A benchtop analyzer carries its drives and boards on one floor in a moulded tray. Datum: the tray's left front corner at bench level; x right, y rear, z up, in mm.

- Underside at z 14, on the tray's bosses and its cross ribs at y 62/158/220/314; M3 threads from below at x 52/238, y 140/208; (52,20); (264,46)
- M3 threads from above at x 14/125/244, y 175; x 88/264, y 22/106; x 121/197/273, y 237/304; x 180, y 129.2/148.2; x 27.1, y 26/90; (161.5,54); (130,209)
- M3 screws pass upward at x 31/93, y 231/305; x 112/186/262, y 323
- M4 earth stud at (165,303)
- Side frame, face x 281: M3 at y 30/145, z 26
- Housing, face y 104: M3 thread at x 13, z 48
- Drawer passes at x 180–254.5, back to y 122
- Air from 13 slots, 4 x 40, pitch 9, centred (198,270)
- Line the loading bay's left side, y 15–84, to z 39
- A stay presses (130,209) with 130 N
- Room: x 4–286, y 4–335
- 3,000 a year

Nearly every neighbour screws to this sheet, so the threads decide how it is made. It is 2 mm mild steel, punched, with 26 M3 collars drawn from the sheet itself. Each gives 3.3 mm of thread without a nut to buy or press in. A collar always points away from its neighbour, which therefore seats flat: upward over the tray's bosses, downward under everything that stands on the floor.

Three flanges fold up. The left one lines the bay to z 39, the right one takes the side frame's two screws, and a short tab rises to z 55 for the housing screw. Notches beside the flanges let them fold freely.

The drawer's opening runs out through the front edge, with 0.5 mm to spare at each side and behind. The air slots repeat the tray's. Powder coat protects the steel; threads and the earth stud's face stay bare.

The model, in CadQuery:

```python
"""Chassis floor."""

import math
import cadquery as cq

WIDTH = 290
WALL = 3
RIM_Z = 40
CHEEK_Y = 101
CHEEK_SCREW = (13, 48)
PLATE = 2
COLLAR = 1.3
M3 = 3
CLEAR = 3.4
FLOOR_Z = 14
FLOOR_TOP = FLOOR_Z + PLATE
FLOOR_X = (7, 283)
FLOOR_Y = (8, 328)
BASE_SCREWS = [(x, y) for x in (52, WIDTH - 52) for y in (140, 208)] + [(52, 20), (264, 46)]
BULKHEAD_SCREWS = [(x, 175) for x in (14, 125, 244)]
STAY_FOOT = (130, 209)
PANEL_SCREWS = [(x, 323) for x in (112, 186, 262)]
FLOOR_STUD = (165, 303)
SUPPLY_AT = (62, 268)
SUPPLY_HOLES = (62, 74)
SUPPLY_SCREWS = [(SUPPLY_AT[0] + i * SUPPLY_HOLES[0] / 2, SUPPLY_AT[1] + j * SUPPLY_HOLES[1] / 2) for i in (-1, 1) for j in (-1, 1)]
VENT_AT, VENT_SLOT, VENT_PITCH, VENT_COUNT = (198, 270), (4, 40), 9, 13
PLATFORM_X = (26, 278.1)
PLATFORM_RESTS = [(PLATFORM_X[0] + 1.1, y) for y in (26, 90)]
ARMS = (88, 264)
ARM_SCREWS = (22, 106)
BIN_X = (180, 254.5)
BIN_Y = (0.3, 122)
CARRIER_RIBS = (161.5, 170.5)  # both pass left of the waste drawer
TABLE_REST = (CARRIER_RIBS[0], 54)
TABLE_MOTOR_X = 180
SLOTTED_Y = 138
FRAME_SIDE_SCREWS = [(y, 26) for y in (30, 145)]
SENSOR_PITCH = 19
FLAG_T = 1.4
TABLE_SENSOR = (TABLE_MOTOR_X, SLOTTED_Y + FLAG_T / 2)
MAIN_AT = (116, 232)
MAIN_HOLES = [(x, y) for x in (5, 81, 157) for y in (5, 72)]


def pad(across, along):
    """A rectangle of the floor sheet."""
    return (
        cq.Workplane("XY")
        .box(across[1] - across[0], along[1] - along[0], PLATE, centered=False)
        .translate((across[0], along[0], FLOOR_Z))
    )


def bend(workplane, length, corner, inward, top, t):
    """A right-angle bend in sheet of thickness t, with its upright: its outer corner, and the sign that points inside it."""
    x, z = corner
    cx, cz = x + 2 * t * inward, z + 2 * t
    diagonal = math.sqrt(0.5)
    return (
        workplane.moveTo(cx, z)
        .threePointArc((cx - 2 * t * diagonal * inward, cz - 2 * t * diagonal), (x, cz))
        .lineTo(x, top)
        .lineTo(x + t * inward, top)
        .lineTo(x + t * inward, cz)
        .threePointArc((cx - t * diagonal * inward, cz - t * diagonal), (cx, z + t))
        .close()
        .extrude(length)
    )


def collars(body, plane, faces, centres):
    """Tapped M3 collars, drawn through the sheet from its first face and out of its second."""
    t = faces[1] - faces[0]
    rise = math.copysign(COLLAR, t)
    posts = cq.Workplane(plane).workplane(offset=faces[1]).pushPoints(centres).circle((M3 + abs(t)) / 2).extrude(rise)
    holes = cq.Workplane(plane).workplane(offset=faces[0]).pushPoints(centres).circle(M3 / 2).extrude(t + rise)
    return body.union(posts).cut(holes)


def holes(plane, origin, centres, d):
    return cq.Workplane(plane, origin=origin).pushPoints(centres).circle(d / 2).extrude(PLATE)


main_standoffs = [(x + MAIN_AT[0], y + MAIN_AT[1]) for x, y in MAIN_HOLES]
arm_screws = [(x, y) for x in ARMS for y in ARM_SCREWS]
sensor_screws = [(TABLE_SENSOR[0], TABLE_SENSOR[1] + side * SENSOR_PITCH / 2) for side in (-1, 1)]

t, faces = PLATE, (FLOOR_Z, FLOOR_TOP)
tab_y, tab_x, side_y, guard_x, guard_y = CHEEK_Y + WALL + 0.2, (FLOOR_X[0], 21), (18, 158), 5, (15, 84)

floor = (
    pad((FLOOR_X[0], FLOOR_X[1] - 2 * t), FLOOR_Y)
    .union(pad((FLOOR_X[0], FLOOR_X[1] - t), (MAIN_AT[1] - 8, FLOOR_Y[1])))
    .cut(pad((0, guard_x + 2 * t), (0, guard_y[1] + 12)))
    .cut(pad((0, tab_x[1] + 5), (tab_y - t, 153)))
    .cut(pad((tab_x[1], tab_x[1] + 5), (tab_y - 3.5 * t, tab_y)))
    .cut(pad((BIN_X[0] - 0.5, BIN_X[1] + 0.5), (0, BIN_Y[1] + 0.5)))  # the waste drawer runs on the base
)

# lines the bay's left wall
guard = bend(
    cq.Workplane("XZ", origin=(0, guard_y[1], 0)), guard_y[1] - guard_y[0], (guard_x, FLOOR_Z), 1, RIM_Z - 1, t
)
tab = bend(
    cq.Workplane("YZ", origin=(tab_x[0], 0, 0)), tab_x[1] - tab_x[0], (tab_y + t, FLOOR_Z), -1, CHEEK_SCREW[1] + 7, t
)
side = bend(
    cq.Workplane("XZ", origin=(0, side_y[1], 0)), side_y[1] - side_y[0], (FLOOR_X[1], FLOOR_Z), -1, 32, t
)
floor = floor.union(guard).union(tab).union(side)

floor = collars(floor, "XZ", (-tab_y, -tab_y - t), [CHEEK_SCREW])
floor = collars(floor, "XY", faces, BASE_SCREWS)
floor = collars(
    floor,
    "XY",
    faces[::-1],
    BULKHEAD_SCREWS + arm_screws + main_standoffs + sensor_screws + [TABLE_REST, STAY_FOOT] + PLATFORM_RESTS,
)

vents = (
    cq.Workplane("XY", origin=(*VENT_AT, FLOOR_Z))
    .rarray(VENT_PITCH, 1, VENT_COUNT, 1)
    .rect(*VENT_SLOT)
    .extrude(t)
)
floor = (
    floor.cut(holes("YZ", (FLOOR_X[1] - t, 0, 0), FRAME_SIDE_SCREWS, CLEAR))
    .cut(holes("XY", (0, 0, FLOOR_Z), [FLOOR_STUD], 4))
    .cut(holes("XY", (0, 0, FLOOR_Z), SUPPLY_SCREWS + PANEL_SCREWS, CLEAR))
    .cut(vents)
)

result = floor
```
